Please design the removable rear end of a long sheet housing, 323 wide and 253 high outside, on the left of a granite table. Zero is the housing's lower left outer corner and, for y, the table's rear face; y runs rearward.

The housing's side and top covers end at y = -28.5. The inner wall has M4 threads at y = -15: on the left at z = 35 and 215, on top at x = 196 and 262. The wall itself lies at y = 0 to 2, and an air tank behind it reaches y = 78. On the right the table stands inside the housing's outline up to z = 150, as far as y = 0.

A 6 mm air hose comes up from below at x = 121, y = 56, through a grommet for a 12.5 mm hole. The stand below ends at y = 20. Technicians remove this piece to reach the air valve. 300 a year.

It has to come off in one piece and leave the air units open on all sides, so I make it a five-sided box: end, two sides, top and floor. It is laser cut from 2 mm DC01, folded and powder coated. A deep-drawn cap would need a tool that 300 a year cannot carry.

It reaches y = 91, which leaves 11 mm behind the tank. The sides and top run forward to y = -28, half a millimetre from the covers, and lap over the inner wall. Four M4 screws hold it there. Their holes are 5.3 mm, to take up the tolerance of the bends.

The right side is cut away up to z = 153 and back to y = 3, so the cap slides on past the table. The floor begins 2 mm behind the stand. The hose passes through it in the grommet and has to be unplugged before the cap is carried away.

CAD program (build123d, mm):

```python
"""Rear cap, drawn where it sits on the machine: the brief's zero lies at x = -541, y = 470, z = 605."""

import math
from typing import NamedTuple
from build123d import *

X, Y, Z = Vector(1, 0, 0), Vector(0, 1, 0), Vector(0, 0, 1)
BOTH = (-1, 1)
THICK_SHEET = 2
SEAM = 0.2                                            # between flanges at a folded corner
STAND_Y = 490
TUBE = 50
LOW_RAIL_Z = 85
SHELF_Z = LOW_RAIL_Z + TUBE / 2 + THICK_SHEET
SUPPLY_AT = (240, 290)
BOARD_AT = (-70, 290)
BOARD_SIZE = (240, 160, 1.6)
BOARD_LIFT = 12
PLUGS = {"supply": (110, -22), "safety relay": (74, -69), "head power": (94, -69), "fan": (24, -72), "motor trunk": (-18, -69),
         "Y power": (-82, -69), "Y signals": (-107, 0), "signal trunk": (-107, 38), "head": (-36, 71),
         "joystick": (92, 71), "probe": (72, 71), **{f"port {i + 1}": (x, 71) for i, x in enumerate((52, 22, -16, -58, -76))}}
SAFETY_AT, SAFETY_SIZE = (90, 195), (45, 76, 111)
HEAD_UNIT_AT = (-330, 290)
TABLE_Y = 470
HOUSING_X, HOUSING_Y, HOUSING_Z, HOUSING_T = (-541, -218), 561, (605, 858), THICK_SHEET
CAP_SEAM_Y, SLOT_X, STRIP_Z = 442, (-383, -241), 758
GROMMET_D = 12
AIR_INLET = (-420, 526)
STOP_BUTTON_AT = (-385, 780)
BOX = (60, 50, 25)
PITCH = {3: 0.5, 4: 0.7, 5: 0.8, 6: 1, 8: 1.25, 12: 1.75}
CLEARANCE = {3: 3.4, 4: 4.5, 5: 5.5, 6: 6.6, 8: 9}
PANEL_CLEARANCE = {3: 3.8, 4: 5.3, 6: 7.5}            # takes up the tolerance of welds and bends
COUNTERBORE = {3: 6.5, 4: 8, 5: 10, 6: 12, 8: 15}
CLINCH_NUT = {3: (6.3, 1.5, 4.2), 4: (7.9, 2, 5.4)}


def grown(span, by):
    return span[0] - by, span[1] + by


def tan(angle):
    return math.tan(math.radians(angle))


def seat(at, way=Z, across=None):
    """A place whose z axis looks along `way`."""
    return Plane(origin=at, z_dir=way, x_dir=across).location


def point(place, *at):
    return (place * Pos(*at)).position


def block(x, y, z, mode=Mode.ADD):
    with Locations((min(x), min(y), min(z))):
        Box(*[max(span) - min(span) for span in (x, y, z)], align=Align.MIN, mode=mode)


def rods(seats, d, span, mode=Mode.ADD):
    with Locations(*[place * Pos(0, 0, sum(span) / 2) for place in seats]):
        Cylinder(d / 2, max(span) - min(span), mode=mode)


def bores(seats, d, span):
    rods(seats, d, span, Mode.SUBTRACT)


def outline(corners):
    """A polygon; a third number rounds that corner."""
    with BuildSketch() as sketch:
        Polygon(*[corner[:2] for corner in corners], align=None)
        for u, v, radius in (corner for corner in corners if len(corner) == 3):
            fillet(sketch.vertices().sort_by_distance((u, v, 0))[0], radius)
    return sketch.sketch


def prism(axis, corners, span, mode=Mode.ADD):
    """Extrudes an outline along "x" (y, z), "y" (x, z), "z" (x, y) or the normal of a plane."""
    plane, way = {"x": (Plane.YZ, X), "y": (Plane.XZ, Y), "z": (Plane.XY, Z)}[axis] if isinstance(axis, str) else (axis, axis.z_dir)
    extrude(Pos(way * min(span)) * plane.location * outline(corners), max(span) - min(span), dir=way, mode=mode)


def folded(axis, line, t, span, ears=0, base=1):
    """Sheet bent along `line`, its outside at the first bend, with an inside radius of one thickness.

    Ears lengthen each leg but the base, so that it closes the corner with its neighbour.
    """
    line = [Vector(*corner) for corner in line]
    legs = [(b - a).normalized() for a, b in zip(line, line[1:])]
    turns = [a.cross(b).Z for a, b in zip(legs, legs[1:])]
    inward = [Z.cross(leg) * math.copysign(t, turns[0]) for leg in legs]
    face, back, setbacks = [tuple(line[0])[:2]], [tuple(line[0] + inward[0])[:2]], [0]
    for corner, turn, a, b in zip(line[1:], turns, inward, inward[1:]):
        radii = (2 * t, t) if turn * turns[0] > 0 else (t, 2 * t)
        mitre = corner + (a + b) / (1 + a.dot(b) / t**2)
        face.append((corner.X, corner.Y, radii[0]))
        back.append((mitre.X, mitre.Y, radii[1]))
        setbacks.append(radii[0] * tan(a.get_angle(b) / 2))
    prism(axis, face + [tuple(line[-1])[:2], tuple(line[-1] + inward[-1])[:2]] + back[::-1], span)
    for i, (leg, start, end) in enumerate(zip(legs, setbacks, setbacks[1:] + [0])):
        if ears and i != base:
            a, b = line[i] + leg * start, line[i + 1] - leg * end
            prism(axis, [tuple(corner)[:2] for corner in (a, b, b + inward[i], a + inward[i])], grown(sorted(span), ears))


def thread(place, d, span, male=False, pitch=None):
    return {"male": male, "d": d, "pitch": pitch or PITCH[d], "from": list(point(place, 0, 0, span[0])), "to": list(point(place, 0, 0, span[1]))}


class Screws(NamedTuple):
    """A pattern of screws, shared by the pieces that it joins. Seats lie under the heads; grip is what they pass through."""
    name: str
    d: int
    length: float
    grip: float
    seats: list
    clearance: dict = CLEARANCE

    def at(self, *frames):
        return self._replace(seats=[frame * place for frame in frames for place in self.seats])

    def clear(self, sunk=0):
        bores(self.seats, self.clearance[self.d], (-self.grip - 0.5, 0.5))
        if sunk:
            bores(self.seats, COUNTERBORE[self.d], (0, sunk))

    def span(self, through=0):
        return -self.grip, -(self.grip + through if through else math.ceil(self.length + 3.5 * PITCH[self.d]))

    def tap(self, through=0):
        """Tapped holes: blind, or through a wall of that thickness."""
        start, end = self.span(through and through + 0.5)
        bores(self.seats, self.d, (start + 0.5, end))

    def clinch(self, sheet):
        """Holes for clinch nuts."""
        bores(self.seats, CLINCH_NUT[self.d][2], (-self.grip - sheet - 0.5, 0.5 - self.grip))

    def behind(self, sheet):
        """Where nuts sit, on the far side of a sheet."""
        return [place * seat((0, 0, -self.grip - sheet), -Z) for place in self.seats]

    def threads(self, through=0):
        return [thread(place, self.d, self.span(through)) for place in self.seats]


def button_screws(d, length, grip, points, way):
    return Screws(f"Button screw M{d}x{length}", d, length, grip, [seat(at, way) for at in points])


def panel_screws(d, length, grip, points, way):
    return button_screws(d, length, grip, points, way)._replace(clearance=PANEL_CLEARANCE)


Y_BOX = seat((-490, TABLE_Y, 715), -Y, X)
SUPPLY, HEAD_UNIT, SAFETY, BOARD_FEET = [Pos(*at, SHELF_Z) for at in (SUPPLY_AT, HEAD_UNIT_AT, SAFETY_AT, BOARD_AT)]
BOARD = BOARD_FEET * Pos(0, 0, BOARD_LIFT)
CAP_SCREW_Y = 455
HOUSING_SCREW_Z = (640, 820)
CAP_SIDE_SCREWS = {s: panel_screws(4, 8, HOUSING_T, [(HOUSING_X[0], s * CAP_SCREW_Y, z) for z in HOUSING_SCREW_Z], -X) for s in BOTH}
CAP_TOP_SCREWS = {s: panel_screws(4, 8, HOUSING_T, [(x, s * CAP_SCREW_Y, HOUSING_Z[1]) for x in grown(SLOT_X, -38)], Z) for s in BOTH}
CAP_GROMMET = seat((*AIR_INLET, HOUSING_Z[0] + HOUSING_T), -Z)
STOP_BUTTON = seat((STOP_BUTTON_AT[0], -HOUSING_Y, STOP_BUTTON_AT[1]), -Y)
HOME = Pos(0, 0, 0)


def numbers(vector):
    return [round(value, 4) + 0 for value in vector]


BLACK = "black rubber"
CABLES = []


def on(body, frame, *corners):
    """Corners of a cable's way that move with a body; a fourth number is a bend's radius."""
    return [(body, point(frame, *tuple(corner)[:3]), (*corner, 0)[3]) for corner in corners]


def cable(d, finish, *stretches):
    """Straight runs between the corners, and bends of a little over three diameters."""
    way = [corner for stretch in stretches for corner in stretch]
    runs = [b[1] - a[1] for a, b in zip(way, way[1:])]
    wanted = [0] + [(radius or 3.2 * d) * tan(a.get_angle(b) / 2) for (_, _, radius), a, b in zip(way[1:], runs, runs[1:])] + [0]
    room = [min(1, run.length / max(a + b, 0.1)) for run, a, b in zip(runs, wanted, wanted[1:])]
    through = [(way[0][0], way[0][1], runs[0].normalized())]
    for i, (body, corner, _) in enumerate(way[1:], 1):
        reach = wanted[i] * min(room[i - 1:i + 1])
        for s, run in zip(BOTH, runs[i - 1:i + 1]):
            at = corner + run.normalized() * s * reach
            if (at - through[-1][1]).length > 1:
                through.append((body, at, run.normalized()))
    CABLES.append({"d": d, "finish": finish, "through": [[body, numbers(at), numbers(along)] for body, at, along in through]})


def to_board(plug, lead=50):
    return on("frame", BOARD, (*PLUGS[plug], lead), (*PLUGS[plug], BOARD_SIZE[2]))


def to_safety_relay(x, s, lead):
    return on("frame", SAFETY, *[(x, s * (SAFETY_SIZE[1] / 2 - 8), SAFETY_SIZE[2] - 14 + z) for z in (lead, 0)])


for i, (d, start) in enumerate(((5, to_safety_relay(0, -1, 90)), (8, to_board("Y power", 130)), (7, to_board("Y signals", 130)))):
    cable(d, BLACK, start[::-1], on("frame", HOME, (-432 - 11 * i, 425, 400 - 30 * i), (-432 - 11 * i, 425, 610), (-466 - 10 * i, 457, 660),
                                    (-466 - 10 * i, 457, Y_BOX.position.Z - BOX[1] / 2)))
s = 1

(left, right), (bottom, top), end, seam = HOUSING_X, HOUSING_Z, s * HOUSING_Y, s * CAP_SEAM_Y
with BuildPart() as cap:
    folded("z", [(left, seam), (left, end), (right, end), (right, seam)], HOUSING_T, grown(HOUSING_Z, -2 * HOUSING_T), HOUSING_T - SEAM)
    folded("x", [(seam, top), (end, top), (end, bottom), (s * (STAND_Y + 2), bottom)], HOUSING_T,
           grown(HOUSING_X, -2 * HOUSING_T), 2 * HOUSING_T - 0.5)
    block((right - HOUSING_T, right), (seam, s * (TABLE_Y + 3)), (bottom, STRIP_Z), Mode.SUBTRACT)      # clears the table
    CAP_SIDE_SCREWS[s].clear()
    CAP_TOP_SCREWS[s].clear()
    if s < 0:
        bores([STOP_BUTTON], 22.3, (-HOUSING_T, 0))
    else:
        bores([CAP_GROMMET], GROMMET_D + 0.5, (0, HOUSING_T))

result = cap.part
```
